- Job: the outer tube of a telescopic arm that holds a pedal drive over a bed.
- Datum: its open mouth; lengths count inward.
- Arm: a 30 x 30 tube that slides 160 mm. Right out, its tail stands at 349.
- Guides: both need a 34 x 34 bore. One is 40 long at the mouth, kept by an M4 set screw at 20. The other rides on the arm's tail and stands 3 proud of it.
- Travel stop: an M5 screw in the arm's left side, head 8.5 across, at 334 with the arm right out.
- Clamp: an M8 stud from the left at 69. Its thread is in a boss, 20 across and 12 long, that is welded on the tube there.
- Frame: 4 mm plates hold both sides from 237 to 511, up to 8 below the tube's axis.
- Load: the arm presses down with 2.4 kN at 20.
- 150 a year; wiped daily.

A 34 mm bore points to a stock tube, 40 x 40 x 3, cold-drawn so that the guides fit without machining. The free end carries 2.4 kN over 217 mm to the frame, about 520 N m. With 4.8 cm³ that is 109 N/mm², easy for S355.

The tube is sawn 519 long. With the arm right in, the tail guide ends at 512 and still lies inside. All openings are in the left wall, so the walls that the arm presses on stay whole. A slot 9 wide and 168.5 long gives the 8.5 mm screw head its 160 mm of travel, and its ends are the stops. A 9 mm hole passes the clamp's stud, and an M4 hole takes the guide's set screw. The tube is welded to its frame and powder-coated.

The part in CadQuery (millimetres):

```python
"""Arm sleeve. The mouth lies at z = -339 and z runs inward; -x is left and +y is down."""

import cadquery as cq

CLEAR = {3: 3.4, 4: 4.5, 5: 5.5, 6: 6.6, 8: 9, 10: 11}
SLEEVE = 40
ARM_WALL = 3
SLEEVE_ENDS = (-339, 180)
REACH, REACH_STOP, REACH_KNOB = 160, -5, -270
KEEPER_IN = 20
STOP_SLOT = 9


def rounded_bar(size, radius):
    return (
        cq.Workplane("XY", origin=(0, 0, SLEEVE_ENDS[0]))
        .rect(size, size)
        .extrude(SLEEVE_ENDS[1] - SLEEVE_ENDS[0])
        .edges("|Z")
        .fillet(radius)
    )


def square_tube(size):
    return rounded_bar(size, 5).cut(rounded_bar(size - 2 * ARM_WALL, 2))


openings = (
    cq.Workplane("YZ", origin=(-SLEEVE / 2, 0, 0))
    .pushPoints([(0, REACH_STOP + REACH / 2)])
    .slot2D(REACH + 8.5, STOP_SLOT, 90)
    .pushPoints([(0, REACH_KNOB)])
    .circle(CLEAR[8] / 2)
    .pushPoints([(0, SLEEVE_ENDS[0] + KEEPER_IN)])
    .circle(4 / 2)
    .extrude(ARM_WALL + 1)
)

tube = square_tube(SLEEVE).cut(openings)

result = tube
```
